The back of a machine column, 280 mm wide over its posts, has to be closed against dust from 1766 mm above the floor, where another cover ends, to its top at 3157 mm. The posts have M4 threads 105 mm to either side of the middle, at 215 and 645 mm above and below a height of 2464 mm. On the right, the edge of a folding bellows slides up and down against the cover's front, 190 to 216 mm from the middle. A gearbox also travels there, and passes 7 mm in front of the plane of the posts' backs. The cover carries nothing but its own weight and the rub of the bellows. Forty a year are wanted.

The bellows needs a flat face well outside the posts, so the sheet is 496 mm wide. Each wing ends 248 mm from the middle, 32 mm beyond the bellows' outer edge.

A flat wing of 2 mm sheet, 108 mm past the post, would flutter, and the gearbox is only 7 mm away. Each long edge is therefore bent to a 42 mm leg. Both legs point backward, away from the column, so the front stays smooth for the bellows and clear for the gearbox.

S235 sheet is laser-cut, bent twice and painted. It is 1395 mm long, and ends about 4 mm above the column's top. Eight 4.5 mm holes match the posts' threads, so the cover comes off with eight M4 screws.

The model, in FreeCAD:

```python
"""Upper cover."""

import FreeCAD as App
import Part
from FreeCAD import Vector

CLEAR = {4: 4.5, 5: 5.5, 6: 6.6, 8: 9, 10: 11, 12: 13.5, 16: 17.5}


def row(pitch, count):
    return [(k - (count - 1) / 2) * pitch for k in range(count)]


def grid(xs, ys):
    return [(x, y) for x in xs for y in ys]


def both(size):
    return (-size, size)


POST_X = 105
COVER_HALF = 248
COVER_LEG = 42
COVER_L = 1395
SHEET_T = 2
COVER_SCREWS = grid(row(430, 4), both(POST_X))
BEND_R = 1.5  # inside radius of bent sheet, in thicknesses


def drill(shape, points, z, d, depth):
    """Holes into a face. A hole of a thread's own diameter is tapped through."""
    holes = [Part.makeCylinder(d / 2, depth, Vector(x, y, z - depth)) for x, y in points]
    return shape.cut(holes)


def rounded_block(length, width, bottom, top, radius):
    """Block along x, its two long bottom edges rounded."""
    block = Part.makeBox(length, width, top - bottom, Vector(-length / 2, -width / 2, bottom))
    edges = [
        e for e in block.Edges
        if abs(e.CenterOfMass.x) < 1e-6
        and abs(abs(e.CenterOfMass.y) - width / 2) < 1e-6
        and abs(e.CenterOfMass.z - bottom) < 1e-6
    ]
    return block.makeFillet(radius, edges)


def channel(length, width, sides, t=SHEET_T):
    """Bent sheet along x: the web lies on z = 0, both sides stand up."""
    outside = rounded_block(length, width, 0, sides, (BEND_R + 1) * t)
    inside = rounded_block(length, width - 2 * t, t, sides, BEND_R * t)
    return outside.cut(inside)


def make_upper_cover():
    """Closes the column's back; the lift bellows runs against its right wing, at +y.
    x runs up the column, from 2464 mm above the floor; z runs backward from the posts' backs."""
    cover = channel(COVER_L, 2 * COVER_HALF, COVER_LEG)
    return drill(cover, COVER_SCREWS, SHEET_T, CLEAR[4], SHEET_T)


result = make_upper_cover()
Part.show(result)
```
